A 34 × 34 mm solar panel weighing about 4 g has to be fixed to the plastic deck of a toy car by a child, without tools or wet glue. Take the panel's centre as datum, x forward. Under it the deck has two long openings, which leave a middle rail 10 mm wide and outer rails that begin at y = ±14.

Two solder joints, 3 mm across and 0.5 mm high, stand out from the panel's underside at x = -15, y = ±6.6, with 1.2 mm leads running rearward from below them. Bracket feet lie on the deck from x = 11.6 forward and from y = ±14.1 outward. A hand may press on the panel with 15 N. There are 100,000 cars a year, used in sun and dry weather.

If only the middle rail held the panel, a hand would load that rail alone, so the pad has to reach past y = ±14. A disc 32 mm across does, with 2 mm to spare on each outer rail. A square of that width would run onto the bracket feet at the front; the disc curves away from them. Set 1.3 mm ahead of the panel's centre, it also just clears the solder joints.

Thickness comes from the wiring. A joint of 0.5 mm and a lead of 1.2 mm need 1.7 mm under the panel, so the foam is 2 mm thick.

Double-sided foam tape brings its own adhesive and gives a little under a press. Discs are cut from the roll on a steel-rule die, which costs little to make. A disc has no wrong way round, but the child places it by eye, and too far back it bears on the solder joints.

The model, in CadQuery:

```python
"""Adhesive pad. The origin is the disc's centre, on the deck; it lies 1.3 mm ahead of the panel's centre."""

import cadquery as cq

PAD_D = 32
PAD_T = 2

result = cq.Workplane("XY").circle(PAD_D / 2).extrude(PAD_T)
```
